- Fills the lower end of a drone's carbon leg tube, where a moulded joint holds the tube to the skid.
- Tube: 16 mm outside, 14 inside. It ends 1 mm above the floor of the joint's socket, because the floor's corner is rounded; the flat part of the floor is 14 mm across.
- An M2.5 cross screw passes through joint and tube 7 mm above the floor. Tightening it mustn't crush the tube.
- The plug may be glued into the tube.
- Load: 46 N along the tube in a hard landing, which must reach the socket's floor and not the rounded corner.
- Grass, dust and damp. 1,200 a year.

A thin carbon wall has two enemies here: the cross screw that squeezes it, and a rounded corner that would pry at its edge. A solid plug deals with both.

It is 13.8 mm across, 0.1 mm a side under the tube's bore, which leaves room for glue and keeps it on the flat of the floor. It stands 1 mm proud of the tube, so the landing goes from tube to glue to plug to floor. The glued length of about 13 mm gives some 570 mm², and 46 N over that is under 0.1 MPa.

The plug is 14 mm long with its 2.9 mm cross hole in the middle, so there is as much metal above the screw as below it. The upper end has a small chamfer to start it in the tube.

Aluminium 6061-T6 bar is turned and parted off, then drilled across in a jig.

The model, in CadQuery:

```python
"""Strut plug. Fills the strut's end, so that the cross screw doesn't crush the tube, and stands on the floor of the T-joint."""

import cadquery as cq

M25_CLEAR = 2.9
LEAD_IN = 0.3
SLIP_FIT = 0.1
TUBE_D = 16
TUBE_WALL = 1
TEE_FLOOR = 8
TEE_CROSS_Z = 15
STRUT_PLUG_D = TUBE_D - 2 * (TUBE_WALL + SLIP_FIT)

plug = (
    cq.Workplane("XY")
    .circle(STRUT_PLUG_D / 2)
    .extrude(2 * (TEE_CROSS_Z - TEE_FLOOR))
    .faces(">Z")
    .edges()
    .chamfer(LEAD_IN)
)
cross_hole = (
    cq.Workplane("XZ", origin=(0, 0, TEE_CROSS_Z - TEE_FLOOR))
    .circle(M25_CLEAR / 2)
    .extrude(STRUT_PLUG_D, both=True)
)

result = plug.cut(cross_hole)
```
